- End piece of a conveyor roller; it carries the roller in its bearing.
- Datum: the end face of the roller's tube, 45 outside and 39 inside, 372 long. The piece is welded to it.
- Bearing 6002 (15 × 32 × 9) sits in an end plate whose inner face is 129 from the datum.
- The belt is 600 wide and 3 thick, so its edge runs 114 beyond the datum. It has 7 free on each side and must centre itself.
- A fixed side flange begins 121 from the datum; nothing of the roller's diameter may touch it.
- Load: about 500 N across each end from belt tension, at 250 rpm.
- 450 a year.

The belt runs past the tube's end, so this piece has to be roller surface as well as axle. Turning it from S235 bar puts the belt's centring taper on a short part, and the tube stays plain sawn stock.

A 38.8 mm plug, 20 long, enters the tube and centres the piece for welding. Then come 20 mm at the full 45 mm diameter and a taper of 1 mm in diameter over the next 100. With one at each end, the roller is highest in the middle and the belt steers itself back.

The weld lies under the belt and has to be ground flush: a bead left proud would spoil a taper that is only 0.5 mm deep. On a square edge, grinding would leave only what the arc has melted into the 3 mm wall, in a seam that bends at every turn. So the 45 mm edge at the datum has a chamfer of 2.5 mm × 45°, which is welded full all round and ground flush before the zinc goes on. The 0.5 mm of wall below it butts against the tube.

The barrel stops at 120, 1 mm short of the flange. A 19.4 mm neck leads to a shoulder at 129, against which the bearing's inner ring sits. The seat is 15.01 mm, a light press, and 9 long. Bending there is 500 N × 4.5 mm, under 10 MPa. Zinc covers the rest; the seat is masked.

The part in build123d (millimetres):

```python
"""Journal."""

import math
from functools import cache
from build123d import *

PRESS = 0.02                                 # interference of outer bearing rings and keys; inner rings have half
BELT_W = 600
ROLLER_D = 45
ROLLER_WALL = 3
ROLLER_L, CROWN_L, CROWN, CROWN_LAND = BELT_W + 12, 100, 0.5, 20      # both ends of a roller taper, so that the belt centres itself
ROLLER_TUBE_L = ROLLER_L - 2 * (CROWN_L + CROWN_LAND)
RAIL_T = 5
BED_T = 3
BELT_PLAY = 7
RAIL_HALF = BELT_W / 2 + BELT_PLAY + BED_T   # the return run has its play between the bed's flanges
ROLLER_BEARING = (15, 32, 9)
JOURNAL_OUT = 72
WELD_GROOVE = 2.5                            # chamfer at the tube's end, welded full and ground flush
WAY = {"X": Vector(1, 0, 0), "Y": Vector(0, 1, 0), "Z": Vector(0, 0, 1)}


def point(axis, level, at=(0, 0)):
    """The point at that level of an axis; at gives the other two coordinates in the order x, y, z."""
    return Vector(*at[:"XYZ".index(axis)], level, *at["XYZ".index(axis):])


def outline(points):
    """A face from corners (u, v), or (u, v, radius) where the corner is rounded."""
    path = []
    for before, corner, after in zip(points[-1:] + points[:-1], points, points[1:] + points[:1]):
        p = Vector(corner[:2])
        a, b = (Vector(before[:2]) - p).normalized(), (Vector(after[:2]) - p).normalized()
        if len(corner) > 2 and corner[2]:
            half = math.radians(a.get_angle(b)) / 2
            run = corner[2] / math.tan(half)
            path.append((p + a * run, p + (a + b).normalized() * corner[2] * (1 / math.sin(half) - 1), p + b * run))
        else:
            path.append((p,))
    edges = []
    for here, following in zip(path, path[1:] + path[:1]):
        if len(here) == 3:
            edges.append(Edge.make_three_point_arc(*here))
        if (here[-1] - following[0]).length > 1e-6:
            edges.append(Edge.make_line(here[-1], following[0]))
    return Face(Wire(edges))


def turned(axis, profile, at=(0, 0), mode=Mode.ADD):
    """Revolves a profile of (radius, level) or (radius, level, corner radius) about an axis through at."""
    origin, out = point(axis, 0, at), WAY["Z" if axis == "X" else "X"]
    revolve(Plane(origin, out, out.cross(WAY[axis])) * outline(profile), Axis(origin, WAY[axis]), mode=mode)


JOURNAL_SEAT = RAIL_HALF + RAIL_T - ROLLER_TUBE_L / 2


def journal_profile(driven):
    """The journal is also the roller's tapered end."""
    barrel = CROWN_LAND + CROWN_L
    plug, r, end = ROLLER_D / 2 - ROLLER_WALL - 0.1, (ROLLER_BEARING[0] + PRESS / 2) / 2, JOURNAL_SEAT + ROLLER_BEARING[2]
    tip = [(r, end), (7, end + 0.5), (7, JOURNAL_SEAT + JOURNAL_OUT - 0.5), (6.5, JOURNAL_SEAT + JOURNAL_OUT), (0, JOURNAL_SEAT + JOURNAL_OUT)] if driven else [(r, end - 0.5), (r - 0.5, end), (0, end)]
    return [(0, -20), (plug - 1, -20), (plug, -19), (plug, 0), (ROLLER_D / 2 - WELD_GROOVE, 0), (ROLLER_D / 2, WELD_GROOVE), (ROLLER_D / 2, CROWN_LAND), (ROLLER_D / 2 - CROWN, barrel), (9.7, barrel), (9.7, JOURNAL_SEAT), (r, JOURNAL_SEAT)] + tip


@cache
def make_journal():
    with BuildPart() as p:
        turned("Z", journal_profile(False))
    return p.part


result = make_journal()
```
